Cables enter a submerged rotary table from the side and must turn down into a cable box, 100 x 70 mm on top. Take the middle of that top as datum. The box has a 48 x 32 mm opening there, with an O-ring groove round it whose centreline is 71 x 39 mm with 13 mm corners; the groove is 2.8 mm wide. The box's own screws, at 45 and 30 mm from the middle, must stay reachable.

The inlet socket points sideways along the box's length. It has an M32 x 1.5 thread 9 mm long, a 39 mm flange 4 mm thick that should lie flush, and a body reaching 14 mm behind the flange. Three cables up to 7.5 mm thick, with plugs up to 20 mm wide, go in first. There are 80 mm of height, and the bath is water or oil. 200 a year.

The shape is a hollow barrel that ends in a dome, which takes long ball-milling from solid. Investment casting in A356 gives it inside and out, and only the two sealing faces, thread and holes are machined. Electroless nickel protects it in the bath.

The barrel is 43 mm across, just enough to leave 1.9 mm round the flange's 39.2 mm recess. Its axis stands 25 mm up, so it sits right on the foot flange, and the whole is 46.5 mm high. Walls are 4.5 mm. The mouth's wall is 13 mm thick, because it holds 4 mm of recess and 9 mm of thread; as the thickest part, it also feeds the casting.

The foot flange is 4 mm thick, 65 mm wide and rounded to 77 mm. It covers the groove's corners, which reach 37.8 mm from the middle, and stays clear of the box's screws. Four M4 hold it, outside the O-ring.

The part in build123d (millimetres):

```python
"""Elbow."""

from build123d import *

UP = (0, 0, 1)
RIGHT = (1, 0, 0)
LEFT = (-1, 0, 0)
UNDER = (Align.CENTER, Align.CENTER, Align.MAX)
CLEAR = {2.5: 2.9, 3: 3.4, 4: 4.5, 5: 5.5}  # ISO 273 medium
ELBOW_R, ELBOW_L, ELBOW_RISE, FLANGE_D, FLANGE_W, FLANGE_T = 21.5, 75, 25, 77, 65, 4
DOME_X = ELBOW_L / 2 - ELBOW_R
ELBOW_PLACES = [(s * 18.5, t * 25.5) for s in (1, -1) for t in (1, -1)]
ELBOW_WALL = 4.5
MOUTH_WALL = 13
MOUTH_THREAD = 32
CAST_R = 0.5
OUTLET_FLANGE_D = 39
OUTLET_FLANGE = 4
MOUTH_SINK_D = OUTLET_FLANGE_D + 0.2


def at(points, way):
    """Places on a face that looks that way."""
    return Locations(*[Plane(p, z_dir=way).location for p in points])


def sunk(d, depth):
    Cylinder(d / 2, depth, align=UNDER, mode=Mode.SUBTRACT)


def hood(r, mouth, floor):
    """A barrel on upright walls that ends in a quarter sphere."""
    with BuildPart(mode=Mode.PRIVATE) as body:
        with BuildSketch(Plane.XY.offset(ELBOW_RISE)) as plan:
            with Locations((DOME_X, 0)):
                Circle(r)
                Rectangle(DOME_X - mouth, 2 * r, align=(Align.MAX, Align.CENTER))
        extrude(amount=floor - ELBOW_RISE)
        half = split(plan.sketch, Plane.XZ, Keep.BOTTOM, mode=Mode.PRIVATE)
        revolve(half, Axis((0, 0, ELBOW_RISE), RIGHT), 180)
    return body.part


def elbow_room(floor):
    with BuildPart(mode=Mode.PRIVATE) as room:
        add(hood(ELBOW_R - ELBOW_WALL, MOUTH_WALL - ELBOW_L / 2, floor))
        fillet(room.faces().sort_by(Axis.X)[0].edges().sort_by(Axis.Z)[1:], CAST_R)
    return room.part


def make_elbow_casting(mouth_stock=0, base_stock=0):
    with BuildPart() as casting:
        with BuildSketch(Plane.XY.offset(FLANGE_T)):
            Circle(FLANGE_D / 2)
            Rectangle(FLANGE_D, FLANGE_W, mode=Mode.INTERSECT)
            with Locations((-ELBOW_L / 2, 0)):
                Rectangle(FLANGE_D, FLANGE_W, align=(Align.MAX, Align.CENTER), mode=Mode.SUBTRACT)
        extrude(amount=-FLANGE_T - base_stock)
        add(hood(ELBOW_R, -ELBOW_L / 2 - mouth_stock, -base_stock))
        flange_top = casting.faces().filter_by(Plane.XY).sort_by(Axis.Z)[-1]
        fillet([e for e in flange_top.edges() if e.distance_to((min(e.center().X, DOME_X), 0, FLANGE_T)) < ELBOW_R + 0.01], CAST_R)
        add(elbow_room(-base_stock - 1), mode=Mode.SUBTRACT)
    return casting.part


with BuildPart() as elbow:
    add(make_elbow_casting())
    with at([(-ELBOW_L / 2, 0, ELBOW_RISE)], LEFT):
        sunk(MOUTH_SINK_D, OUTLET_FLANGE)
        sunk(MOUTH_THREAD, MOUTH_WALL)
    with at([(x, y, FLANGE_T) for x, y in ELBOW_PLACES], UP):
        sunk(CLEAR[4], FLANGE_T)

result = elbow.part
```
